- Keeps fingers off a turning motor shaft where it passes between the motor and a belt guard.
- Datum: the shaft's axis, upright, and the flat top of the motor's end shield, 76 mm in diameter.
- The shaft is 28.575 mm in diameter and turns at 1,750 rpm.
- A fixed steel tongue lies 15 mm above the end shield. It is 76 mm wide and ends at the axis, so it covers only the machine's side of the shaft. This part hangs from it.
- The other side is covered by a half ring on the removable guard, 66 mm outside diameter, which stops 5° short at each end.
- The motor is fitted and removed sideways, away from the tongue.
- No load but a touch; splashes of soapy water.
- Yearly number: 40.

The gap of 15 mm above the end shield would admit a finger, so something has to hang down into it without touching the motor. A strip of 3.04 mm S235 sheet, 12 mm high, leaves 3 mm. It is laser-cut, rolled to a half ring, welded under the tongue and painted.

It spans exactly 180°, on the machine's side. A full ring would trap the shaft, and the motor could no longer be drawn out sideways. The guard's half ring closes the other side and leaves slits of about 3 mm where the two meet.

The outside diameter is 66 mm, to line up with that half ring. At this size the strip stands over the flat of the end shield, 5 mm inside its edge, so the 3 mm gap is the same all round. It also lies wholly under the 76 mm tongue, which leaves 5 mm outside it for a weld. The shaft runs almost 16 mm inside it.

The model, in CadQuery:

```python
"""Tongue collar. Half a ring that hangs from the fixed tongue, toward -x of the motor's shaft; z = 0 at its lower edge, 3 mm above the motor's end shield"""

import math
import cadquery as cq

GAUGE_11 = 3.04
BRACKET_TOP = 441
MOTOR_Z = 419
MOTOR_HUB = -1
GUARD_T = GAUGE_11
GUARD_GAP = 3  # to the motor's end shield
TONGUE_Z = 433
COLLAR_R, COLLAR_Z, COLLAR_SHORT = 33, MOTOR_Z + MOTOR_HUB + GUARD_GAP, 5  # two half rings round the motor's shaft; the guard's is so many degrees short at each end


def polar(az, r):
    return (r * math.sin(math.radians(az)), -r * math.cos(math.radians(az)))


def sector(r0, r1, az0, az1):
    """Part of a ring, between two bearings."""
    inner, outer = ([polar(az, r) for az in (az0, (az0 + az1) / 2, az1)] for r in (r0, r1))
    return (
        cq.Workplane("XY")
        .moveTo(*outer[0])
        .threePointArc(outer[1], outer[2])
        .lineTo(*inner[2])
        .threePointArc(inner[1], inner[0])
        .close()
    )


def collar_span(on_guard):
    """From and to which bearing, and how high."""
    return (COLLAR_SHORT, 180 - COLLAR_SHORT, BRACKET_TOP - COLLAR_Z) if on_guard else (-180, 0, TONGUE_Z - COLLAR_Z)


on_guard = False

az0, az1, high = collar_span(on_guard)
collar = sector(COLLAR_R - GUARD_T, COLLAR_R, az0, az1).extrude(high)

result = collar
```
